This part holds the worm and motor that tilt a crawler's camera, inside a narrow fork. Datum: the tilt axis on the centreline; y to the rear, z up, x left.

- Fork: flat face at x 15, with M2.5 threads at (y 34.5, z 8) and (52, 8.3), and 3 mm dowel holes at (43.7, -8.5) and (52, 3.9).
- Worm wheel: 13 mm across, from x 4.5 to 8.5, axis at (43.7, 5.4); its 6.5 mm hub passes through to the fork.
- Worm: along y at x 6.5, z -4.2, between two bearings 9 x 4 whose inner faces lie at y 37.7 and 49.7. Thrust 45 N both ways. A screwed plug, M10 x 1 and 4 long, takes up the end play from the front.
- Motor: 10 mm, axis at x -5, z -7.5, face at y 53.2, pilot 3, two M1.6 at ±3.75 across. A gear turns just behind y 55.6.
- Room: y 28 to 63.8, z ±13.5, x -24 to 15; seen from the side, its corners have a radius of 5.
- 120 a year.

The worm's mesh and the motor's mesh both depend on this part, so it is milled from one piece of 6061, with two pressed dowels to set it on the fork.

A 3 mm plate lies on the fork's face. Two blocks stand on it with a 12 mm gap for the worm, and stop at z 2, so the wheel reaches down between them.

Both bearing seats are one 9 mm bore, cut from the front in one go, which keeps them in line. It stops 1.5 mm short of the back, and that shoulder takes the thrust one way. The plug in the M10 x 1 thread takes it the other way and sets the end play.

The rear block runs on sideways as a wall 2 mm thick for the motor, which lies beside the worm. Its screws are countersunk, since the gear passes less than 0.5 mm behind.

A 7.8 mm hole lets the wheel's hub through.

The part in OpenSCAD (millimetres):

```openscad
// Tilt bracket.

$fn = 96;
eps = 0.01;

SIDES = [1, -1];  // left, right
PIN_PRESS = 0.03;
CLEAR_1_6 = 1.8;
CLEAR_2_5 = 2.7;
DOWEL = 3;
MOUNT_PLAY = 0.05;
FINE_M = 0.5;
WEB_X = 15;
TILT_Z = [36, 29, 29, 24];
TILT_LINE = 7;
TILT_SHOULDER = 7.8;
WORM_L = 10;
WORM_HUB = [4.8, 1];
WORM_X = 6.5;
WORM_GAP = 9.52;
WORM_BEARING = [3, 9, 4];
WORM_SHOULDER = 7.5;
WORM_PLUG = [10, 1, 4];
INPUT_Z = [20, 28];
TILT_MOTOR_ANGLE = 196;
TILT_MOTOR_FACE = 53.2;
TILT_MOTOR_PILOT = 3;
TILT_MOTOR_SCREW_R = 3.75;
TILT_MOTOR_SINK_R = 1.55;
TILT_BRACKET_T = 3;
TILT_BRACKET_FRONT = 29;
TILT_BRACKET_Z = [-12, 2, 11.5];
TILT_BRACKET_XS = [-10.8, 0.3];
TILT_BRACKET_R = 2.5;
FACE_WALL = 2;
TILT_BRACKET_SCREWS = [[34.5, 8], [52, 8.3]];
TILT_DOWELS = [[43.7, -8.5], [52, 3.9]];

function polar(radius, angle) = radius * [cos(angle), sin(angle)];

// Teeth of all the meshing pairs up to gear k
function pair_teeth(k) = k == 0 ? 0 : pair_teeth(k - 1) + TILT_Z[k - 1] + TILT_Z[k];

TILT_GEARS = [for (k = [0:3]) polar(FINE_M * pair_teeth(k) / 2, TILT_LINE)];  // y, z
WORM_AXIS_Z = TILT_GEARS[3][1] - WORM_GAP;
WORM_START = TILT_GEARS[3][0] - WORM_L / 2;
WORM_YS = [WORM_START - WORM_HUB[1], WORM_START + WORM_L + WORM_HUB[1]];
WORM_FRONT = WORM_YS[0] - WORM_BEARING[2];
TILT_MOTOR = [WORM_X, WORM_AXIS_Z] + polar(FINE_M * (INPUT_Z[0] + INPUT_Z[1]) / 2, TILT_MOTOR_ANGLE);  // x, z
TILT_BRACKET_REAR = TILT_MOTOR_FACE + FACE_WALL;
WORM_PLUG_DEPTH = WORM_FRONT - TILT_BRACKET_FRONT + 0.6;

module box(u0, u1, v0, v1) {
    translate([u0, v0]) square([u1 - u0, v1 - v0]);
}

// An outline in (y, z), drawn out from that x to the web's outer face.
module slab(x) {
    translate([x, 0, 0])
        rotate([90, 0, 90])
            linear_extrude(WEB_X - x) children();
}

module plate_outline() {
    r = TILT_BRACKET_R;
    hull() {
        for (z = [TILT_BRACKET_Z[0] + r, TILT_BRACKET_Z[2] - r])
            translate([TILT_BRACKET_FRONT + r, z]) circle(r);
        box(TILT_BRACKET_REAR - 1, TILT_BRACKET_REAR, TILT_BRACKET_Z[0], TILT_BRACKET_Z[2]);
    }
}

// The worm's two bearing blocks
module blocks_outline() {
    low = TILT_BRACKET_Z[0];
    middle = TILT_BRACKET_Z[1];
    difference() {
        intersection() {
            plate_outline();
            box(TILT_BRACKET_FRONT - 1, TILT_BRACKET_REAR + 1, low - 1, middle);
        }
        box(WORM_YS[0], WORM_YS[1], low - 1, middle + 1);
    }
}

module web_holes(d, spots) {
    for (p = spots)
        translate([WEB_X - TILT_BRACKET_T - eps, p[0], p[1]])
            rotate([0, 90, 0])
                cylinder(d = d, h = TILT_BRACKET_T + 2 * eps);
}

// Plug, bearings and shoulder, bored from the front
module worm_bore() {
    translate([WORM_X, TILT_BRACKET_FRONT - eps, WORM_AXIS_Z])
        rotate([-90, 0, 0]) {
            cylinder(d = WORM_PLUG[0], h = WORM_PLUG_DEPTH + eps);
            cylinder(d = WORM_BEARING[1], h = WORM_YS[1] + WORM_BEARING[2] - TILT_BRACKET_FRONT + eps);
            cylinder(d = WORM_SHOULDER, h = TILT_BRACKET_REAR - TILT_BRACKET_FRONT + 2 * eps);
        }
}

// Pilot and countersunk screws, from the rear
module motor_holes() {
    translate([TILT_MOTOR[0], TILT_BRACKET_REAR + eps, TILT_MOTOR[1]])
        rotate([90, 0, 0]) {
            cylinder(r = TILT_MOTOR_PILOT / 2 + MOUNT_PLAY, h = FACE_WALL + 2 * eps);
            for (s = SIDES)
                translate([s * TILT_MOTOR_SCREW_R, 0, 0]) {
                    cylinder(d = CLEAR_1_6, h = FACE_WALL + 2 * eps);
                    cylinder(r1 = TILT_MOTOR_SINK_R + eps, r2 = 0, h = TILT_MOTOR_SINK_R + eps);
                }
        }
}

difference() {
    union() {
        slab(WEB_X - TILT_BRACKET_T) plate_outline();
        slab(TILT_BRACKET_XS[1]) blocks_outline();
        // the motor's wall
        slab(TILT_BRACKET_XS[0])
            box(TILT_MOTOR_FACE, TILT_BRACKET_REAR, TILT_BRACKET_Z[0], TILT_BRACKET_Z[1]);
    }
    web_holes(CLEAR_2_5, TILT_BRACKET_SCREWS);
    web_holes(DOWEL - PIN_PRESS, TILT_DOWELS);
    web_holes(TILT_SHOULDER, [TILT_GEARS[3]]);
    worm_bore();
    motor_holes();
}
```
